- Clings to the front of a treadmill's console while the runner is on. When it comes off, the belt stops.
- It sits on a nearly upright plastic face. Datum: the magnetic switch's centre behind that face.
- The face is flat from 18 mm below the datum to 9 mm above, and for 70 mm to each side.
- It carries a round magnet, 12 mm across and 5 mm thick, which must lie against the face at the datum.
- A 2 mm cord, clipped to the runner's clothes, is tied to it. A pull on the cord has to take it off easily.
- It must be found at a glance and gripped with wet fingers.
- Dropped often; 3,000 a year.

I make it a long, low block, 54 mm wide, 17 mm high and 14 mm deep: enough to grip, and within the flat face. It is moulded in red ABS, which is tough when dropped.

The magnet sits in the middle, in a socket 5 mm deep, so it ends flush with the open back and touches the console. It is glued in against a small shoulder. The socket's bore is 12.15 mm.

The cord's 3 mm eye is 18 mm to one side, on purpose. A pull there tips the key about its far end, 27 mm beyond the magnet. The cord's lever is 45 mm and the magnet's 27 mm, so the key peels off at about 60 % of the force of a straight pull.

The body is a 2 mm shell, open at the back, with 2 degrees of draft and a 4 mm rounded front edge. It leaves a simple mould without slides, and the hollow gives room for the cord's knot.

The model, in FreeCAD:

```python
"""Safety key. A hollow grip with a socket for the magnet and an eye for the tether.

The origin lies on the console's face, straight in front of the switch's centre; x points up and z toward the runner.
"""

from math import radians, tan
import FreeCAD as App
import Part
from FreeCAD import Vector


def slope(angle):
    return tan(radians(angle))


MAGNET_D = 12
MAGNET_T = 5
SAFETY_KEY = (17, 54)
TETHER_Y = -18


def outline(inset, z):
    """The rounded outline of the key, moved in by inset."""
    w, h = SAFETY_KEY
    x, y = w / 2 - 7, h / 2 - 7
    r = 7 - inset
    return Part.Wire([
        Part.makeLine(Vector(x + r, -y, z), Vector(x + r, y, z)),
        Part.makeCircle(r, Vector(x, y, z), Vector(0, 0, 1), 0, 90),
        Part.makeLine(Vector(x, y + r, z), Vector(-x, y + r, z)),
        Part.makeCircle(r, Vector(-x, y, z), Vector(0, 0, 1), 90, 180),
        Part.makeLine(Vector(-x - r, y, z), Vector(-x - r, -y, z)),
        Part.makeCircle(r, Vector(-x, -y, z), Vector(0, 0, 1), 180, 270),
        Part.makeLine(Vector(-x, -y - r, z), Vector(x, -y - r, z)),
        Part.makeCircle(r, Vector(x, -y, z), Vector(0, 0, 1), 270, 360),
    ])


def safety_key_form(inset):
    bottom = outline(inset, -inset)
    top = outline(inset + 14 * slope(2), 14 - inset)
    form = Part.makeLoft([bottom, top], True, True)
    top_edges = [e for e in form.Edges if e.BoundBox.ZMin > 13 - inset]
    return form.makeFillet(4 - inset, top_edges)


boss_r = (MAGNET_D + 3.4) / 2
boss = Part.makeCone(boss_r, boss_r + 13 * slope(1), 13).common(safety_key_form(1))

socket_r = (MAGNET_D + 0.15) / 2
core_r = (MAGNET_D - 1) / 2
socket = Part.makeCone(socket_r + MAGNET_T * slope(0.6), socket_r, MAGNET_T)
core = Part.makeCone(
    core_r, core_r - (12 - MAGNET_T) * slope(1), 12 - MAGNET_T, Vector(0, 0, MAGNET_T)
)

tether = Part.makeCylinder(3 / 2, 5, Vector(0, TETHER_Y, 10))

key = (
    safety_key_form(0)
    .cut(safety_key_form(2))
    .fuse(boss)
    .removeSplitter()
    .cut(socket)
    .cut(core)
    .cut(tether)
    .removeSplitter()
)

result = key
Part.show(result)
```
